- Seals the lid of a robot's electronics case against splash and dust.
- Datum: the middle of the case's rim, in mm.
- The rim's outside is 96 x 240 with 6 mm corners.
- The pocket inside it is 88 x 232. Its corners are cut across from (44, 104) to (32, 116), and likewise at the other three, with 9 mm rounding.
- In each corner, at (±42, ±114), a round stop 7 across stands 2 high. The flat lid is screwed down onto these stops.
- The lid is opened for service a few times in its life.
- Yearly need: 50.

The stops fix the closed gap at 2 mm, so the seal's free thickness decides how hard it is pressed. I take 3 mm closed-cell foam. The lid squeezes it by a third, which closes small unevenness in rim and lid, and the stops keep the screws from crushing it further.

A solid rubber sheet would need far more force for the same squeeze. With screws only in the corners, the lid would bow up along the 240 mm sides.

The shape follows the rim exactly, inside and out. That gives the full 4 mm of width along the walls and keeps foam out of the pocket. Holes of 7.2 mm let it drop over the stops, which also hold it in place while the lid goes on. It is cut from flat sheet in one piece, so there is no joint to leak.

The part in FreeCAD (millimetres):

```python
"""Case gasket, drawn where it lies in the robot: the middle of the case's rim is at (442, 0, 284), z up."""

import FreeCAD as App
import Part
from FreeCAD import Vector

SIDES = 1, -1
Z = Vector(0, 0, 1)
SHELF_Z = 212
CASE = (96, 240, 72)
CASE_X = 442
CASE_WALL = 4
CASE_POST_R = 6
LID_STOP = 7
GASKET_FREE = 3
CASE_REAR = CASE_X - CASE[0] / 2
CASE_TOP = SHELF_Z + CASE[2]


def grid_of(a, b):
    """The four corners of a pattern, a and b either side of its middle."""
    return [(i * a, j * b) for i in SIDES for j in SIDES]


CASE_CORNERS = [(CASE_X + x, y) for x, y in grid_of(CASE[0] / 2 - CASE_POST_R, CASE[1] / 2 - CASE_POST_R)]


def round_corners(solid, radius):
    """Fillets the upright edges of a prism."""
    return solid.makeFillet(radius, [e for e in solid.Edges if e.BoundBox.ZLength > GASKET_FREE / 2])


def case_outside():
    block = Part.makeBox(CASE[0], CASE[1], GASKET_FREE, Vector(CASE_REAR, -CASE[1] / 2, CASE_TOP))
    return round_corners(block, CASE_POST_R)


def case_room():
    """The pocket, which leaves a post in each corner."""
    x, y, post = CASE[0] / 2 - CASE_WALL, CASE[1] / 2 - CASE_WALL, 2 * CASE_POST_R
    quarter = [(x, y - post), (x - post, y)]
    points = [Vector(CASE_X + i * u, j * v, CASE_TOP)
              for i, j in ((1, 1), (-1, 1), (-1, -1), (1, -1)) for u, v in quarter[::i * j]]
    face = Part.Face(Part.makePolygon(points + points[:1]))
    return round_corners(face.extrude(Z * GASKET_FREE), 9)


gasket = case_outside().cut(case_room())
for x, y in CASE_CORNERS:
    gasket = gasket.cut(Part.makeCylinder((LID_STOP + 0.2) / 2, GASKET_FREE, Vector(x, y, CASE_TOP)))

result = gasket
Part.show(result)
```
